Planet gear for the slow last stage of a 22 mm gearhead; three share the load, so 150,000 are needed a year.
- Sun: 12 teeth, module 0.3, 25 degrees, no shift, tips 4.2 mm, roots 2.85 mm.
- Fixed acetal ring: 57 teeth, shift +0.19 outward, tips 16.7 mm, roots 18.0 mm. Its tooth spaces are 0.05 mm wide of nominal.
- Centre distance: 5.2 mm.
- Axle: hardened roller, 3 mm, fixed at one end.
- Axial room: 8.2 mm between a carrier and a washer.
- Load on the axle: 128 N at standstill, 38 N running at 68 rpm.
- The whole gearhead may have 1.5 degrees of backlash, and most of it arises here.
- Greased for life, 0 to 60 °C.

Each mesh carries 64 N at standstill. On the 8 mm width that the room allows, this is 8 N per mm of tooth, twice per planet, too much for moulded nylon at module 0.3. So the planet is 42CrMo4, hobbed.

Between 12 and 57 teeth there is room for 22.5. I take 22 and shift the profile by +0.35, which moves the centres from 5.1 to the required 5.2 mm. Tips of 7.4 mm leave 0.1 mm to the ring's roots and 0.075 to the sun's.

Play counts most at this last stage. The teeth are thinned by only 0.01 mm, and the bore is reamed to 3.03, 0.03 over the axle. That bore also locates the gear for hobbing, so the teeth run true to it. Chamfers of 0.15 mm on the tips and 0.2 mm in the bore keep burrs there off the end faces. The hob also leaves a burr along the flanks and roots where it runs out; this is brushed off, as the gear has only 0.1 mm of room at each face.

The part in CadQuery (millimetres):

```python
"""Output planet."""

from math import acos, cos, degrees, hypot, pi, radians, sin, tan
import cadquery as cq

EDGE_R = 0.2
DEDENDUM, ROOT_FILLET = 1.25, 0.3  # shares of the module
MODULE, PRESSURE_ANGLE = 0.3, 25
TEETH, SHIFT, THINNING, TIP_D = 22, 0.35, 0.01, 7.4  # thinning comes off each tooth
WIDTH = 8
TOOTH_CHAMFER = 0.15
OUTPUT_PLANET_BORE = 3.03


def polar(radius, angle):
    return radius * cos(radians(angle)), radius * sin(radians(angle))


def gear_teeth():
    """Outline of the planet, a little over its tips, which its blank then sets."""
    alpha, fillet_r, pitch = radians(PRESSURE_ANGLE), ROOT_FILLET * MODULE, 360 / TEETH
    base = MODULE * TEETH / 2 * cos(alpha)
    at_base = (pi / 2 + 2 * SHIFT * tan(alpha) - THINNING / MODULE) / TEETH + tan(alpha) - alpha

    def half(radius):
        roll = acos(min(base / radius, 1))
        return degrees(at_base - tan(roll) + roll)

    root_d = MODULE * (TEETH + 2 * (SHIFT - DEDENDUM))
    inner, outer = root_d / 2, (TIP_D + 0.02) / 2
    middle = (inner + outer) / 2
    outline = cq.Workplane("XY").moveTo(*polar(inner, -half(inner)))
    for tooth in range(TEETH):
        angle = tooth * pitch
        outline = (
            outline
            .threePointArc(polar(middle, angle - half(middle)), polar(outer, angle - half(outer)))
            .threePointArc(polar(outer, angle), polar(outer, angle + half(outer)))
            .threePointArc(polar(middle, angle + half(middle)), polar(inner, angle + half(inner)))
            .threePointArc(polar(inner, angle + pitch / 2), polar(inner, angle + pitch - half(inner)))
        )
    face = cq.Face.makeFromWires(outline.close().val())
    roots = [v for v in face.Vertices() if abs(hypot(v.X, v.Y) - inner) < 1e-4]
    return face.fillet2D(fillet_r, roots)


def bush(bore, outside, length, bore_chamfer, chamfer):
    r, big = bore / 2, outside / 2
    return (
        cq.Workplane("XZ")
        .polyline([(r + bore_chamfer, 0), (big - chamfer, 0), (big, chamfer), (big, length - chamfer), (big - chamfer, length),
                   (r + bore_chamfer, length), (r, length - bore_chamfer), (r, bore_chamfer)])
        .close()
        .revolve(360, (0, 0, 0), (0, 1, 0))
    )


# Hobbed steel planet of the output stage
wheel = (
    cq.Workplane("XY")
    .add(gear_teeth())
    .extrude(WIDTH)
    .intersect(bush(OUTPUT_PLANET_BORE, TIP_D, WIDTH, EDGE_R, TOOTH_CHAMFER))
)

result = wheel
```
